Three 4 mm leads rise on each side of a robot's mast to a grommet in the neck, and they need holding about 150 mm below it so that they run straight and don't chafe. The mast is a 30 mm square profile with an 8 mm slot in each face, which takes an M5 hammer nut. The leads' common axis is 19 mm out from the mast's face, and they lie within a 15 mm circle about it. They have plugs on their ends and are laid in after the mast is up. Only the leads' own weight acts. It is warm and humid inside the figure. Twenty a year.

Plugs won't pass a closed eye, so the guide is open at its outer end. An arm 5 mm thick reaches 32 mm from the mast and has a 16 mm square eye centred 19 mm out, just wider than the bundle. A 5 mm slit lets in one 4 mm lead after another.

The foot is a pad 16 by 24 mm and 2.28 mm thick that bridges the slot, with one hole for an M5 screw. The arm leaves the pad at its top edge, so its underside is 9.5 mm above the screw's axis and clears an 8.5 mm screw head.

Foot and arm stand square to each other with a rounded eye between them. Sintered nylon gives that in one piece without a tool, and its edges are softer on the leads than those of cut sheet.

The model, in FreeCAD:

```python
"""Cable guide. Its screw runs along x."""

import FreeCAD as App
import Part
from FreeCAD import Vector

BRACKET = 2.28
CLEAR = {2: 2.4, 3: 3.4, 4: 4.5, 5: 5.5}  # ISO 273 medium
MAST = 30  # slot 8 profile
NECK_WAYS = [(-34, 0), (34, 0)]
GUIDE = (32, 26, 5)  # holds the head's leads beside the mast
GUIDE_FOOT = (16, 24)
GUIDE_EYE = (16, 5)  # opening, and the slit that lets the leads in

X = Vector(1, 0, 0)
Z = Vector(0, 0, 1)


def round_corners(box, radius, axis):
    """Fillet the box's four edges along axis."""
    edges = [e for e in box.Edges if abs(e.tangentAt(e.FirstParameter).dot(axis)) > 0.99]
    return box.makeFillet(radius, edges)


reach, width, height = GUIDE

foot = Part.makeBox(BRACKET, GUIDE_FOOT[0], GUIDE_FOOT[1],
                    Vector(0, -GUIDE_FOOT[0] / 2, -GUIDE_FOOT[1] / 2))
foot = round_corners(foot, 2, X)
foot = foot.cut(Part.makeCylinder(CLEAR[5] / 2, BRACKET + 2, Vector(-1, 0, 0), X))

bottom = GUIDE_FOOT[1] / 2 - height / 2
plate = Part.makeBox(reach, width, height, Vector(0, -width / 2, bottom))
plate = round_corners(plate, 4, Z)

eye_x = NECK_WAYS[1][0] - MAST / 2
eye = Part.makeBox(GUIDE_EYE[0], GUIDE_EYE[0], height + 2,
                   Vector(eye_x - GUIDE_EYE[0] / 2, -GUIDE_EYE[0] / 2, bottom - 1))
eye = round_corners(eye, 3, Z)
slit = Part.makeBox(reach, GUIDE_EYE[1], height + 2,
                    Vector(eye_x, -GUIDE_EYE[1] / 2, bottom - 1))
plate = plate.cut(eye).cut(slit)

result = foot.fuse(plate).removeSplitter()
Part.show(result)
```
